- Inner half of a toy robot's right boot, split lengthwise; white. 200,000 a year.
- Datum: the split plane; heights from the ground.
- The ankle pin, 3 mm and up to 16.5 mm long, lies front to back in the split at height 32, with equal lengths ahead and behind. The leg on it is 10 mm thick. At mid-roll it leans 13° inboard and lies 0.7 to 8.7 mm inboard at height 39.5; from there it may roll 10° each way, no further.
- The ABS outer half has 2.2 mm holes: 30 mm ahead of the ankle at height 15, and 14.2 mm behind it at height 25.
- The sole is a tray with a squarish oval well, 62.8 × 42.9 mm, from 40.15 mm ahead of the ankle to 22.65 mm behind it, floor at height 2. A 2.2 mm screw comes up through it, 15.5 mm inboard and 12 mm ahead of the ankle; its thread is free from height 5.6 to its tip at 10.7.
- The hip above comes down to height 43, 13 mm inboard.
- Pulls on the sole: 70 N down, 67 N sideways.

The ankle joint is the core of this half; the rest is a shell round it. Ribs above the sole hold half of a 3.1 mm bore. The inner two carry the pin close beside the leg, and the outer two close its ends, so it cannot creep out. Under 70 N, two ribs at least 2 mm thick bear about 70/(2 × 2 × 3) = 6 MPa.

The sideways pull is worse. 67 N at mid-sole, 27 mm below the pin, levers the boot against the leg at the deck, 7 mm above the pin, with 67 × 27/7 = 258 N. When the sole is pulled outward, the pin presses 67 + 258 = 325 N into this half's inner ribs. Ribs of 1.2 mm, like the outer two, would bear 325/(2 × 1.2 × 3) = 45 MPa. ABS yields at about 40 to 45 MPa, so their bore would have no margin and might be crushed. The inner ribs are therefore 2 mm thick, with the extra on the side away from the leg; that brings the pressure down to 325/(2 × 2 × 3) = 27 MPa. An inward pull loads the outer half in the same way, so I ask its designer for inner ribs of 2 mm too.

The thick ribs have their price. Between inner and outer ribs the mould has a blade of steel only 1 mm thick at the split and 0.7 mm at the wall, so it is a separate insert that can be replaced. Where the inner ribs meet the wall they are about 2.4 mm thick and may leave sink marks. I accept those, as this side faces the other boot.

A deck at height 39.5 closes the boot round the leg. The ends of its mouth are cut to meet the leg at 10° of roll.

Both halves are ABS, so solvent cement welds the seam; two 2.1 mm pegs line them up. The walls are 1.5 mm. The top rim slopes down by 20° toward the inner side and passes below the hip.

The sole's screw bites into a block beside the wall. Its pilot lies across the pull and needs a core from below. I accept that, as a screw here holds the sole firmly. Toe cap, tongue and side panel are moulded on as decoration.

The part in FreeCAD (millimetres):

```python
"""Right boot inner."""

import math

import FreeCAD as App
import Part
from FreeCAD import Vector


def sin(degrees):
    return math.sin(math.radians(degrees))


def cos(degrees):
    return math.cos(math.radians(degrees))


def tan(degrees):
    return math.tan(math.radians(degrees))


THIN = 1.5  # walls, ribs and deck
DRAFT = 1
PIN_DRAFT = 0.6  # ribs, bosses and bores
SEAM_DRAFT = 1.5  # where a skin meets its seam
GAP = 0.1  # between mouldings that lie on each other
PIN_LONG = 0.5  # an ISO 2338 pin of these lengths may be so much longer
FRONT, REAR = -1, 1
INNER = -1
SMALL_L = 6.5
SMALL_PILOT = 1.8
MODULE = 0.5
CRANK_TEETH = 32
CRANK_Z = 106
CRANK_X = MODULE * CRANK_TEETH
PEG_X = 23.5
PEG_Z = 74
SHANK_HALF = 5
SHANK_EDGES = [((6.8, -44), (3, -74)), ((-2.6, -47), (-4.3, -71))]
ANKLE_AT = (2.9, -74.4)
ANKLE_PIN_D = 3
ANKLE_PIN_L = 16
PIN_RIB = 2  # inner ribs, which carry the pin: a sideways pull could crush 1.2
ANKLE_ROLL = 10
ANKLE_Z = 32
FOOT = [(2, -40, 22.5, 21.3, 3), (7.5, -40, 22.5, 21.3, 3), (10.5, -39.9, 21.3, 21.2, 3), (13, -39.5, 16, 20.7, 2.9), (16, -38.2, 4, 19.3, 2.6), (20, -35, -4, 16, 2.3), (23.3, -29, -10, 9.5, 2.1), (24.6, -23, -16, 3, 2)]
SHAFT = [(6, -20, 20, 18.5, 2.6), (16, -20, 20.5, 19, 2.6), (25, -19.3, 19.5, 18.3, 2.5), (34, -17.3, 16.8, 16.5, 2.4), (43, -14, 13, 13.6, 2.3), (53, -9.5, 8, 9.5, 2.2)]
BOOT_TOP, BOOT_SLANT, BOOT_DECK = 45.5, 20, 39.5
TOE_CAP, CAP_RISE = [(-45, 13), (-27, 13, 5), (-21, 18, 4), (-21, 28), (-45, 28)], 0.5
TONGUE, TONGUE_RISE, TONGUE_BARS = [(5.8, 21), (1.6, 42)], 1.2, (27, 29.5, 32, 34.5)
SIDE_PANEL, PANEL_RISE = [(-11, 11.4), (-12, 23, 8), (-2, 35, 10), (26, 36), (26, 11.4)], 1.6
ANKLE_DISC, DISC_FACE = (6, 19.3, 18), 22  # y, z, diameter
BOOT_PEGS, BOOT_PEG_D = [(-30, 15), (14.2, 25)], 2.2
SOLE_SCREW_X, SOLE_SCREW_Y, SOLE_SCREW_Z = 15.5, -12, 4.2
AXES = {"X": lambda u, v, t: Vector(t, u, v), "Y": lambda u, v, t: Vector(u, t, v), "Z": lambda u, v, t: Vector(u, v, t)}


def both(corners):
    """A whole outline from its half at +x."""
    return [*corners, *((-c[0], *c[1:]) for c in reversed(corners) if c[0])]


def oblong(u0, u1, v0, v1, r=0):
    return [(u0, v0, r), (u1, v0, r), (u1, v1, r), (u0, v1, r)]


def outline(corners, grow, place):
    """A closed wire through corners (u, v, radius), offset outward by grow."""
    points = [Vector(c[0], c[1], 0) for c in corners]
    turn = math.copysign(1, sum(p.cross(q).z for p, q in zip(points, points[1:] + points[:1])))
    runs = []
    for i, p in enumerate(points):
        a, b = (p - points[i - 1]).normalize(), (points[(i + 1) % len(points)] - p).normalize()
        out_a, out_b, bend = Vector(a.y, -a.x, 0) * turn, Vector(b.y, -b.x, 0) * turn, a.cross(b).z * turn
        tip = p + (out_a + out_b) * (grow / (1 + a.dot(b)))
        if len(corners[i]) > 2 and corners[i][2]:
            r = max(corners[i][2] + grow * math.copysign(1, bend), 0.1)
            leg = r * abs(bend) / (1 + a.dot(b))
            centre = tip - a * leg - out_a * math.copysign(r, bend)
            runs.append([tip - a * leg, centre + (tip - centre).normalize() * r, tip + b * leg])
        else:
            runs.append([tip])
    edges = []
    for run, following in zip(runs, runs[1:] + runs[:1]):
        if len(run) == 3:
            edges.append(Part.Arc(*(place(p.x, p.y) for p in run)).toShape())
        if (following[0] - run[-1]).Length > 1e-6:
            edges.append(Part.makeLine(place(run[-1].x, run[-1].y), place(following[0].x, following[0].y)))
    return Part.Wire(edges)


def prism(corners, a, b, draft=PIN_DRAFT, grow=0, along="Y"):
    """An outline drawn at a and extruded to b, narrowing by its draft."""
    start = outline(corners, grow, lambda u, v: AXES[along](u, v, a))
    if not draft:
        return Part.Face(start).extrude(AXES[along](0, 0, b - a))
    end = outline(corners, grow - abs(b - a) * tan(draft), lambda u, v: AXES[along](u, v, b))
    return Part.makeLoft([start, end], True, True)


def peg(u, v, d, a, b, draft=PIN_DRAFT, along="Y"):
    """A round pin or hole of diameter d at a that narrows toward b by its draft."""
    length = abs(b - a)
    if draft:
        solid = Part.makeCone(d / 2, d / 2 - length * tan(draft), length)
    else:
        solid = Part.makeCylinder(d / 2, length)
    x_dir = AXES[along](cos(40), sin(40), 0)
    z_dir = AXES[along](0, 0, math.copysign(1, b - a))
    solid.Placement = App.Placement(AXES[along](u, v, a), App.Rotation(x_dir, z_dir.cross(x_dir), z_dir, "ZXY"))
    return solid


def pilot(u, v, d, a, b, along="Y"):
    """A cored hole with a lead-in at its mouth a."""
    way = math.copysign(1, b - a)
    return peg(u, v, d + 0.04, a, b, 0.5, along).fuse(peg(u, v, d + 1, a - way * 0.1, a + way * 0.7, 45, along))


def turned(profile, x, y, z, way):
    """An outline (radius, height) revolved about an axis along x; heights run from (x, y, z) toward way."""
    face = Part.Face(outline(profile, 0, lambda r, h: Vector(x + way * h, y, z - r)))
    return face.revolve(Vector(x, y, z), Vector(way, 0, 0), 360)


def eased(rows, count):
    """Rows at even steps, on curves that pass through the given ones and never overshoot them."""
    steps = [math.dist(a[:4], b[:4]) for a, b in zip(rows, rows[1:])]
    rates = [[(v - u) / h for u, v in zip(a, b)] for a, b, h in zip(rows, rows[1:], steps)]
    slopes = [rates[0], *([2 * p * q / (p + q) if p * q > 0 else 0 for p, q in zip(a, b)] for a, b in zip(rates, rates[1:])), rates[-1]]
    out = []
    for i in range(count):
        s, k = i * sum(steps) / (count - 1), 0
        while k < len(steps) - 1 and s > steps[k]:
            s, k = s - steps[k], k + 1
        t, h = s / steps[k], steps[k]
        out.append([(1 + 2 * t) * (1 - t) ** 2 * a + t * (1 - t) ** 2 * h * p + t * t * (3 - 2 * t) * b + t * t * (t - 1) * h * q for a, b, p, q in zip(rows[k], rows[k + 1], slopes[k], slopes[k + 1])])
    return out


def spaced(fine, count):
    """Points at even steps along a fine polyline, and that step."""
    run = [0]
    for a, b in zip(fine, fine[1:]):
        run.append(run[-1] + math.dist(a, b))
    points, i = [], 0
    for k in range(count + 1):
        s = run[-1] * k / count
        while i < len(run) - 2 and run[i + 1] <= s:
            i += 1
        points.append(tuple(a + (b - a) * (s - run[i]) / (run[i + 1] - run[i]) for a, b in zip(fine[i], fine[i + 1])))
    return points, run[-1] / count


def full(value, n):
    return math.copysign(abs(value) ** (2 / n), value) if abs(value) > 1e-9 else 0


def spline(points, first, last):
    """A cubic curve through points at parameters 0, 1, 2..., with these derivatives at its ends."""
    n = len(points) - 1
    poles = [points[0], points[0] + first * (1 / 3), *points[1:-1], points[-1] - last * (1 / 3), points[-1]]
    # Each point is a weighted mean of three poles: solved by repeated sweeps
    for _ in range(60):
        for k in range(1, n):
            a = 1 / 4 if k == 1 else 1 / 6
            c = 1 / 4 if k == n - 1 else 1 / 6
            poles[k + 1] = (points[k] - poles[k] * a - poles[k + 2] * c) * (1 / (1 - a - c))
    curve = Part.BSplineCurve()
    curve.buildFromPolesMultsKnots(poles, [4] + [1] * (n - 1) + [4], [float(k) for k in range(n + 1)], False, 3)
    return curve.toShape()


def arch(half, depth, n, place, count=16):
    """The D-shaped section of a half shell: it stands on the seam, leans in from it, and runs 1.5 past it."""
    lean = min(tan(SEAM_DRAFT), 0.3 * half / depth)
    fine = []
    for t in range(361):
        rise = full(sin(t / 2), n)
        fine.append(((half - lean * depth * rise) * full(cos(t / 2), n), depth * rise))
    points, step = spaced([(half + 1.5 * lean, -1.5), *fine, (-half - 1.5 * lean, -1.5)], count)
    first, last = [(place(-lean, way) - place(0, 0)) * step for way in (1, -1)]
    points = [place(*p) for p in points]
    return Part.Wire([spline(points, first, last), Part.makeLine(points[-1], points[0])])


def grown(size, grow):
    return size + grow * min(1, size / 6)


def stretched(heights, widest, grow):
    """Heights of a body's rows when both its ends move out by grow."""
    return [z + grow * (z - widest) / abs((heights[0] if z < widest else heights[-1]) - widest) if z != widest else z for z in heights]


LEG_MEAN = math.degrees(math.atan2(PEG_X - CRANK_X, CRANK_Z - PEG_Z))


def boot_body(name, grow=0.0):
    rows = {"foot": FOOT, "shaft": SHAFT}[name]
    heights = stretched([r[0] for r in rows], rows[1][0], grow) if name == "foot" else [r[0] for r in rows]
    heights[0] = rows[0][0] - (grow < 0)
    rows = [(z, (front + back) / 2, grown((back - front) / 2, grow), grown(half, grow), n) for z, (_, front, back, half, n) in zip(heights, rows)]
    sections = [arch(length, half, n, lambda s, d: Vector(INNER * d, y + s, z + (z < 3) * d * tan(PIN_DRAFT))) for z, y, length, half, n in eased(rows, 24 if name == "foot" else 10)]
    body = Part.makeLoft(sections, True, False, False, 8)
    seam = 1 if grow < 0 else 0
    return body.common(Part.makeBox(60, 120, 100, Vector(seam - 60, -60, -10)))


def boot_mouth():
    """The slot in the deck: the shank meets its ends as the boot rolls."""
    ends = []
    for way, edge in zip((1, -1), SHANK_EDGES):
        turn = LEG_MEAN - way * (ANKLE_ROLL + 0.3)
        (x0, z0), (x1, z1) = (((x - ANKLE_AT[0]) * cos(turn) - (z - ANKLE_AT[1]) * sin(turn), (x - ANKLE_AT[0]) * sin(turn) + (z - ANKLE_AT[1]) * cos(turn) + ANKLE_Z) for x, z in edge)
        ends += [(x0 + (x1 - x0) * (z - z0) / (z1 - z0), z) for z in (BOOT_DECK - THIN - 0.5, BOOT_DECK + 0.5)][::way]
    return prism(ends, -SHANK_HALF - 0.3, SHANK_HALF + 0.3, 0)


def below_rim():
    """All the room under the boot's slanted top."""
    room = Part.makeBox(200, 200, 100, Vector(-100, -100, -100))
    room.rotate(Vector(0, 0, 0), Vector(0, 1, 0), -BOOT_SLANT)
    room.translate(Vector(0, 0, BOOT_TOP))
    return room


def across(corners, draft=DRAFT, grow=0):
    return prism(corners, -INNER * 2, INNER * 26, draft, grow, "X")


def make_left_boot_inner():
    """Inner half of the left boot."""
    y, z, d = ANKLE_DISC
    disc = (INNER * DISC_FACE, y, z, INNER)
    pin_room = (ANKLE_PIN_L + PIN_LONG) / 2 + GAP
    # Middle and thickness: two ribs carry the pin beside the leg, two close its ends
    pin_ribs = [(way * (SHANK_HALF + 0.45 + PIN_RIB / 2), PIN_RIB) for way in (FRONT, REAR)] + [(way * (pin_room + THIN / 2), THIN - 0.3) for way in (FRONT, REAR)]

    inside = boot_body("foot", -THIN).fuse([
        boot_body("shaft", -THIN),
        turned([(0, -14), (d / 2 - THIN + 0.3, -14), (d / 2 - THIN - 0.3, -2), (0, -2)], *disc),
    ])
    inside = inside.fuse(boot_body("shaft", PANEL_RISE - THIN).common(across(SIDE_PANEL, DRAFT, -THIN)))
    inside = inside.cut(across(oblong(-25, 25, BOOT_DECK - THIN + 0.1, BOOT_DECK - 0.1), -PIN_DRAFT))
    inside = inside.cut([across(oblong(at - thick / 2, at + thick / 2, ANKLE_Z - 4, BOOT_DECK - 1), -PIN_DRAFT) for at, thick in pin_ribs])
    inside = inside.cut([peg(*at, 2 * BOOT_PEG_D - 0.2, -INNER * 2, INNER * 26, -PIN_DRAFT, "X") for at in BOOT_PEGS])
    inside = inside.cut(prism(oblong(SOLE_SCREW_Y - 2.1, SOLE_SCREW_Y + 2.1, SOLE_SCREW_Z + THIN, SOLE_SCREW_Z + 8.6), INNER * (SOLE_SCREW_X - 2.3), INNER * 26, -PIN_DRAFT, along="X"))

    boot = boot_body("foot").fuse(boot_body("shaft"))
    boot = boot.fuse(boot_body("foot", CAP_RISE).common(across(TOE_CAP)))
    boot = boot.fuse(boot_body("shaft", PANEL_RISE).common(across(SIDE_PANEL)))
    boot = boot.fuse(boot_body("shaft", TONGUE_RISE).common(prism(both(TONGUE), -25, -10, -4)))
    bars = boot_body("shaft", TONGUE_RISE + 0.4).common(prism(both(TONGUE), -25, -10, -4, -1.2))
    boot = boot.fuse([bars.common(prism(oblong(-23, -15, h - 0.5, h + 0.5), -6, 6, 0, along="X")) for h in TONGUE_BARS])
    boot = boot.fuse(turned([(0, -13), (d / 2 + 0.5, -13), (d / 2, -0.8), (d / 2 - 0.8, 0), (d / 2 - 2, 0), (d / 2 - 2.4, -0.4), (0, -0.4)], *disc))
    boot = boot.cut(inside)
    boot = boot.common(below_rim())
    boot = boot.cut(boot_mouth())
    boot = boot.cut(peg(0, ANKLE_Z, ANKLE_PIN_D + GAP, -pin_room, pin_room, 0))
    boot = boot.cut(pilot(INNER * SOLE_SCREW_X, SOLE_SCREW_Y, SMALL_PILOT, SOLE_SCREW_Z + THIN - 0.1, SOLE_SCREW_Z + SMALL_L + 0.6, "Z"))
    for y, z in BOOT_PEGS:
        boot = boot.fuse(turned([(0, -0.5), ((BOOT_PEG_D - GAP) / 2, -0.5), ((BOOT_PEG_D - GAP) / 2, 2.6), (BOOT_PEG_D / 2 - 0.3, 3), (0, 3)], 0, y, z, 1))
    return boot.removeSplitter()


part = make_left_boot_inner()

result = part.mirror(Vector(0, 0, 0), Vector(1, 0, 0))
Part.show(result)
```
